- Job: join a stepper motor to the ring-gear housing of a planetary gearbox, on one axis within hundredths.
- z = 0 is the motor's face; +z points into the gearbox.
- Motor: pilot 38.092 mm across and 1.6 high; M4 x 10 screws come through its 5 mm flange on a 47.14 mm square.
- Housing begins at z = 5.5: bore 46 mm, free for 3.2 mm before the gear teeth; M3 threads on radius 25.75 at 45°, 135°, 225° and 315°; a 2.5 mm dowel stands out 2 mm on that radius at 205°.
- Turning inside: a 41 mm disc from z = 5.4 onward, with screw heads that reach back to z = 3.75 within radius 19.05.
- Load: 8.3 N m about the axis, and a 0.7 kg motor hanging behind.
- Grease inside, dust and splashes outside; 57 mm square frame.
- 10,000 a year.

Only 5.5 mm separates motor and housing, and the disc's screw heads turn inside that length. The flange is therefore an open ring: a 38.1 mm bore, 2.5 deep, takes the motor's pilot, then a recess widens to 42.4 mm and clears the disc by about 0.5 mm all round.

It is die-cast in A380, with 1° of draft outside and 3° in the recess; bore and spigot are turned. The 45.992 mm spigot is 3 long, short of the teeth, with a wall of about 1.8 mm behind its lead-in.

M4 threads run through the corners, and the motor screws use 5 mm of them. At 8.3 N m each screw joint carries only 8.3 / (4 x 0.0333) = 62 N. The M3 heads are sunk 3.2 mm from the motor side, because the motor covers that face; 2.3 mm stays under them. The dowel hole has 0.05 mm of play, so the spigot alone centres.

The part in CadQuery (millimetres):

```python
"""Input flange. z = 0 on the motor."""

import math
import cadquery as cq

SNUG = 0.008  # play of the spigot in the housing's bore
LEAD_IN, PIN_LEAD_IN = 0.4, 0.3  # chamfer on spigots and bores, and on pins and their holes
DRAFT_OUT, DRAFT_IN = 1, 3  # die castings, degrees
CAST_R = 0.8  # inside corners of die castings
M3_CLEAR = 3.4
M4 = 4
FRAME = 57
BOLT_SQUARE = 47.14
PILOT_D = 38.1
INPUT_FLANGE_T = 5.5
FLANGE_CORNER, FLANGE_EDGE_R = 3, 1
INPUT_FLANGE_CHAMFER = 0.6
SPIGOT_D, SPIGOT_L = 46, 3
INPUT_BORE_L, INPUT_RECESS_D = 2.5, 42.4
SCREW_CIRCLE_R, COUNTERBORE_D, COUNTERBORE_DEPTH = 25.75, 6, 3.2
DOWEL_D = 2.5
DOWEL_OUT = 2
DOWEL_ANGLE = 25
DOWEL_ROOM = 1
DOWEL_HOLE_D = DOWEL_D + 0.05  # the dowel only clocks the flange, and leaves the centring to the spigot


def polar(r, angle):
    return r * math.cos(math.radians(angle)), r * math.sin(math.radians(angle))


def lean(angle, length):
    return length * math.tan(math.radians(angle))


def corners(width, height):
    return [(i * width / 2, j * height / 2) for i, j in ((1, 1), (-1, 1), (-1, -1), (1, -1))]


BOLTS = corners(BOLT_SQUARE, BOLT_SQUARE)
HOUSING_SCREWS = [polar(SCREW_CIRCLE_R, 45 + 90 * k) for k in range(4)]
INPUT_DOWEL = polar(SCREW_CIRCLE_R, DOWEL_ANGLE + 180)


def facing_down(z):
    return cq.Workplane(cq.Plane(origin=(0, 0, z), xDir=(1, 0, 0), normal=(0, 0, -1)))


def gearbox_flange_outline():
    outline = (
        cq.Sketch()
        .rect(FRAME, FRAME)
        .vertices()
        .chamfer(FLANGE_CORNER)
        .reset()
        .vertices()
        .fillet(FLANGE_EDGE_R)
        .reset()
    )
    return outline.faces().val().outerWire()


def with_spline_edges(wire):
    """The same wire, with splines for the edges on its +x +y side."""
    return cq.Wire.assembleEdges([
        edge.transformGeometry(cq.Matrix()) if edge.Center().x + edge.Center().y > 1 else edge
        for edge in wire.Edges()
    ])


def pin_hole(d, depth):
    """A blind reamed hole with its lead-in, from z = 0 toward -z."""
    r, c = d / 2, PIN_LEAD_IN
    return (
        cq.Workplane("XZ")
        .polyline([(0, 0), (r + c, 0), (r, -c), (r, -depth), (0, -depth)])
        .close()
        .revolve(360, (0, 0, 0), (0, 1, 0))
    )


bore, recess, c = PILOT_D / 2, INPUT_RECESS_D / 2, LEAD_IN
top, dowel_hole = INPUT_FLANGE_T + SPIGOT_L, pin_hole(DOWEL_HOLE_D, DOWEL_OUT + DOWEL_ROOM)

spigot = (
    cq.Workplane("XY", origin=(0, 0, INPUT_FLANGE_T))
    .circle((SPIGOT_D - SNUG) / 2)
    .extrude(SPIGOT_L)
    .faces(">Z")
    .edges()
    .chamfer(LEAD_IN)
)

recess_corner = (recess - lean(DRAFT_IN, top - INPUT_BORE_L), INPUT_BORE_L)
opening_section = (
    cq.Sketch()
    .polygon([(0, 0), (bore + c, 0), (bore, c), (bore, INPUT_BORE_L), recess_corner, (recess, top), (0, top), (0, 0)])
    .vertices(cq.selectors.NearestToPointSelector((*recess_corner, 0)))
    .fillet(CAST_R)
    .reset()
)
opening = cq.Workplane("XZ").placeSketch(opening_section).revolve(360, (0, 0, 0), (0, 1, 0))

outline = gearbox_flange_outline()
drafted_outline = outline.offset2D(-lean(DRAFT_OUT, INPUT_FLANGE_T), "intersection")[0]

flange = (
    cq.Workplane("XY")
    .newObject([
        with_spline_edges(outline.moved(facing_down(INPUT_FLANGE_T).plane.location)),
        drafted_outline.moved(facing_down(0).plane.location),
    ])
    .toPending()
    .loft()
    .edges()
    .filter(lambda e: abs(e.Center().z) < 1e-5)
    .chamfer(INPUT_FLANGE_CHAMFER)
    .union(spigot)
    .cut(opening)
    .cut(dowel_hole.translate((*INPUT_DOWEL, INPUT_FLANGE_T)))
)

result = (
    flange.copyWorkplane(facing_down(0))
    .pushPoints(BOLTS)
    .hole(M4)
    .pushPoints(HOUSING_SCREWS)
    .cboreHole(M3_CLEAR, COUNTERBORE_D, COUNTERBORE_DEPTH)
)
```
